This is the lower body of a 454 g combat robot, one a year, and every gram counts. From the middle of its underside (x forward), it holds four gearmotors 10 wide, 12 high and 24 long, axles at x ±44 and 10 up, outer faces at y ±32.5; their 26 mm wheels run from y ±37 to ±46.8 and need guarding from rams. One M2.5 screw at x ±44, y 0 clamps each pair from a seat 14.45 up. A circuit board sits 5 up on M2.5 screws at x -6.7 and 28.7, y ±28.7, and a 44 x 20 x 12 battery lies across at x -24. The upper body meets it 20 up, with screws at (±24, ±36.5) and (±52, ±30.7), M2.5 in front and M2 behind, and two 2.5 mm dowels at (±26.6, 38.8). In front, at x 58, two M3 screws at y ±8, 10.5 up, hold a support that brings 0.5 N m.

So many seats at set heights in so little mass call for one milled piece. I cut it from 6061-T6 plate in three set-ups, from above, below and in front, with 1.2 mm walls and a 1 mm floor.

The room steps inward as it goes down, which leaves the clamp posts, the motor cradles and the board's lugs standing from the walls. Each motor slot is 10.2 wide, 0.1 clear on either side, with 0.4 mm lead-ins. The gearbox's face stops on a shoulder 1.4 high. The wells are 30 x 14, so a 26 mm wheel has 2 mm at front and rear, and their walls are the guards.

Inner corners of 3.2 mm radius suit a 6 mm cutter at 20 mm depth. Two short noses reach forward to x 58 for the M3 threads. Blind holes from below take metal out of the screw bosses and motor beds.

The model, in build123d:

```python
"""Lower half."""

from functools import cache
from math import copysign
from build123d import *

GROUND_GAP = 3
HALF_H = 20
WALL = 1.2
FLOOR = 1
WAIST_Y = 35.5
AXLE_X = 44
WELL_L, WELL_W = 30, 14
WELL_Y = WAIST_Y + WELL_W / 2
CORNER_R = 3.2
SLOT_W = 10.2
END_X = AXLE_X + SLOT_W / 2 + WALL
WAIST_BOSS, WAIST_BOSS_R = (24, 36.5), 5
END_BOSS, BOSS_R = (52, 30.7), 4.2
BOSS_INNER_R = 3.7
FRONT_SCREWS, REAR_SCREWS = [[(i * x, j * y) for x, y in (WAIST_BOSS, END_BOSS) for j in (1, -1)] for i in (1, -1)]
FRONT_SINK_D, REAR_SINK_D = 5.3, 4.8
FRONT_THREAD, REAR_THREAD = 2.5, 2  # cap screws, whose heads sit in counterbores in the upper body, 5.3 and 4.8 wide
CHASSIS_SCREWS = {"front": (FRONT_SCREWS, FRONT_THREAD, FRONT_SINK_D), "rear": (REAR_SCREWS, REAR_THREAD, REAR_SINK_D)}
RELIEF_HOLES, RELIEF_DEPTH = (((WAIST_BOSS[0], 37.2), 6.9), ((52.5, END_BOSS[1]), 5.2)), 15  # lighten the bosses from below
BED_RELIEF, BED_RELIEF_D, BED_RELIEF_DEPTH = (AXLE_X, 29.2), 10, 3
DOWELS, DOWEL_D, DOWEL_L, DOWEL_OUT = [(i * 26.6, 38.8) for i in (1, -1)], 2.5, 6, 2.5  # in the two far waist bosses
DOWEL_PILOT_D = 2.3
DOWEL_PRESS = 0.02
DOWEL_ROOM = 0.5
CRADLE_Y, CRADLE_H, LEAD_IN = 23, 10, 0.4
SHOULDER_W, SHOULDER_H = 2.2, 1.4  # the gearbox's face stops against it
POST_D, CLAMP_POST_D = 5, 5
CLAMP_TAP, TAP_RUNOUT = 5, 1.2
NOSE_X, NOSE_W, NOSE_FOOT, NOSE_H = 58, 6, 5, 14.5
WHEEL_D = 26
AXLE_Z = WHEEL_D / 2
MOTOR_Y = 32.5
MOTOR_H = 12
BED_Z, MOTOR_TOP = AXLE_Z - MOTOR_H / 2, AXLE_Z + MOTOR_H / 2
HOOK_H = 1.2
CLAMP_DRAW = 0.35  # the screw bends the clamp by this until it seats on its post, which puts about 65 N on each gearbox
CLAMP_POST_H = MOTOR_TOP - HOOK_H - CLAMP_DRAW - GROUND_GAP
TONGUE_SCREW_Y = 8
TONGUE_SCREW_Z = 13.5
BOARD_X = 11
BOARD_Z = 8
BOARD_HOLES = [(i * 28.7, j * 17.7) for i in (1, -1) for j in (1, -1)]
BOARD_POSTS = [(BOARD_X - y, x) for x, y in BOARD_HOLES]
BOARD_SEAT = BOARD_Z - GROUND_GAP
PITCH = {2: 0.4, 2.5: 0.45, 3: 0.5}
BOTTOM = (Align.CENTER, Align.CENTER, Align.MIN)
TOP = (Align.CENTER, Align.CENTER, Align.MAX)
CORNERS = [(1, 1), (1, -1), (-1, 1), (-1, -1)]  # front left, front right, rear left, rear right


def mirrored(point, signs=CORNERS):
    return [(i * point[0], j * point[1]) for i, j in signs]


def blended(sketch, radius):
    """The outline with its hollow corners rounded (its outer corners, for a negative radius)."""
    with BuildSketch() as plan:
        add(sketch)
        offset(amount=radius)
        offset(amount=-radius)
    return plan.sketch


def tray_plan(guards):
    """Outline of a half: waist, screw bosses, and a guard at each of the given corners."""
    with BuildSketch() as plan:
        Rectangle(2 * END_X, 2 * WAIST_Y)
        with Locations(*mirrored(WAIST_BOSS)):
            Circle(WAIST_BOSS_R)
        with Locations(*mirrored(END_BOSS)):
            Circle(BOSS_R)
        with Locations(*mirrored((AXLE_X, WELL_Y), guards)):
            RectangleRounded(WELL_L + 2 * WALL, WELL_W + 2 * WALL, CORNER_R + WALL)
    return plan.sketch


@cache
def lower_plan():
    with BuildSketch() as plan:
        add(tray_plan(CORNERS))
        with Locations((END_X + 2, TONGUE_SCREW_Y), (END_X + 2, -TONGUE_SCREW_Y)):
            RectangleRounded(2 * (NOSE_X - END_X - 2), NOSE_W, 0.5)
    return blended(plan.sketch, CORNER_R)


def wells(corners):
    with BuildSketch() as plan:
        with Locations(*mirrored((AXLE_X, WELL_Y), corners)):
            RectangleRounded(WELL_L, WELL_W, CORNER_R)
    return plan.sketch


def motor_slots(inner_y):
    """The four slots from the room through the well walls."""
    with BuildSketch() as plan:
        with Locations(*mirrored((AXLE_X, (inner_y + WELL_Y) / 2))):
            Rectangle(SLOT_W, WELL_Y - inner_y)
    return plan.sketch


ROOM_LEVELS = (CLAMP_POST_H, CRADLE_H, BOARD_SEAT, FLOOR)


@cache
def lower_room(level):
    """The room of the lower half just above that level: it steps in round the clamps' posts, the gearboxes' cradles and the board's lugs."""
    with BuildSketch() as plan:
        Rectangle(2 * (END_X - WALL), 2 * (WAIST_Y - WALL))
        with Locations(*mirrored(WAIST_BOSS)):
            Circle(BOSS_INNER_R, mode=Mode.SUBTRACT)
        if level < CLAMP_POST_H:
            with Locations((END_X, 0), (-END_X, 0)):
                SlotCenterToCenter(2 * (END_X - AXLE_X), CLAMP_POST_D, mode=Mode.SUBTRACT)
        if level < CRADLE_H:
            with Locations(*mirrored((AXLE_X, WAIST_Y))):
                Rectangle(SLOT_W + 2 * WALL, 2 * (WAIST_Y - CRADLE_Y), mode=Mode.SUBTRACT)
        if level < BOARD_SEAT:
            with Locations(*[(x, copysign(WAIST_Y, y)) for x, y in BOARD_POSTS]):
                SlotCenterToCenter(2 * (WAIST_Y - BOARD_POSTS[0][1]), POST_D, rotation=90, mode=Mode.SUBTRACT)
    return blended(plan.sketch, -CORNER_R)


def cradle_lead_ins():
    """The edges that each gearbox passes on its way down: the wall's, the rib's and the shoulder's."""
    wall, rib, shoulder = AXLE_X + SLOT_W / 2, AXLE_X - SLOT_W / 2, BED_Z - GROUND_GAP + SHOULDER_H
    edges = [((wall, CRADLE_Y, HALF_H), (wall, WAIST_Y + LEAD_IN, HALF_H)), ((rib, CRADLE_Y, CRADLE_H), (rib, MOTOR_Y - LEAD_IN, CRADLE_H)),
             ((AXLE_X - SHOULDER_W / 2, MOTOR_Y, shoulder), (AXLE_X + SHOULDER_W / 2, MOTOR_Y, shoulder))]
    return [[Vector(i * x, j * y, z) for x, y, z in edge] for i, j in CORNERS for edge in edges]


@cache
def make_lower_half():
    """Origin: the middle of the underside."""
    with BuildPart() as half:
        extrude(lower_plan(), HALF_H)
        extrude(wells(CORNERS), HALF_H, mode=Mode.SUBTRACT)
        for level in ROOM_LEVELS:
            extrude(Pos(Z=level) * lower_room(level), HALF_H, mode=Mode.SUBTRACT)
        extrude(Pos(Z=BED_Z - GROUND_GAP) * motor_slots(CRADLE_Y - 2 * CORNER_R), HALF_H, mode=Mode.SUBTRACT)
        with Locations(*[(x, y, BED_Z - GROUND_GAP) for x, y in mirrored((AXLE_X, (MOTOR_Y + WAIST_Y) / 2))]):
            Box(SHOULDER_W, WAIST_Y - MOTOR_Y, SHOULDER_H, align=BOTTOM)
        for start, end in cradle_lead_ins():
            with BuildSketch(Plane(origin=start, x_dir=(0, 0, 1), z_dir=end - start)):
                RegularPolygon(LEAD_IN, 4)
            extrude(amount=(end - start).length, mode=Mode.SUBTRACT)
        with Locations((END_X, 0, NOSE_H), (END_X, 0, NOSE_FOOT - HALF_H)):
            Box(NOSE_X - END_X, 2 * (TONGUE_SCREW_Y + NOSE_W + CORNER_R), HALF_H, align=(Align.MIN, Align.CENTER, Align.MIN), mode=Mode.SUBTRACT)
        with Locations(*BOARD_POSTS):
            Hole(2.5 / 2)
        with Locations((AXLE_X, 0, CLAMP_POST_H), (-AXLE_X, 0, CLAMP_POST_H)):
            Cylinder(2.5 / 2, CLAMP_TAP, align=TOP, mode=Mode.SUBTRACT)
            Cylinder((2.5 - PITCH[2.5]) / 2, CLAMP_TAP + TAP_RUNOUT, align=TOP, mode=Mode.SUBTRACT)
        for screws, thread, _ in CHASSIS_SCREWS.values():
            with Locations(*screws):
                Hole(thread / 2)
        for boss, d in RELIEF_HOLES:
            with Locations(*mirrored(boss)):
                Cylinder(d / 2, RELIEF_DEPTH, align=BOTTOM, mode=Mode.SUBTRACT)
        with Locations(*mirrored(BED_RELIEF)):
            Cylinder(BED_RELIEF_D / 2, BED_RELIEF_DEPTH, align=BOTTOM, mode=Mode.SUBTRACT)
        with Locations(*[(x, y, HALF_H) for x, y in DOWELS]):
            Cylinder((DOWEL_D - DOWEL_PRESS) / 2, DOWEL_L - DOWEL_OUT, align=TOP, mode=Mode.SUBTRACT)
            Cylinder(DOWEL_PILOT_D / 2, DOWEL_L - DOWEL_OUT + DOWEL_ROOM, align=TOP, mode=Mode.SUBTRACT)
        with BuildSketch(Plane.YZ.offset(NOSE_X)):
            with Locations(*[(j * TONGUE_SCREW_Y, TONGUE_SCREW_Z - GROUND_GAP) for j in (1, -1)]):
                Circle(3 / 2)
        extrude(amount=END_X - WALL - NOSE_X - 1, mode=Mode.SUBTRACT)
    return half.part


result = make_lower_half()
```
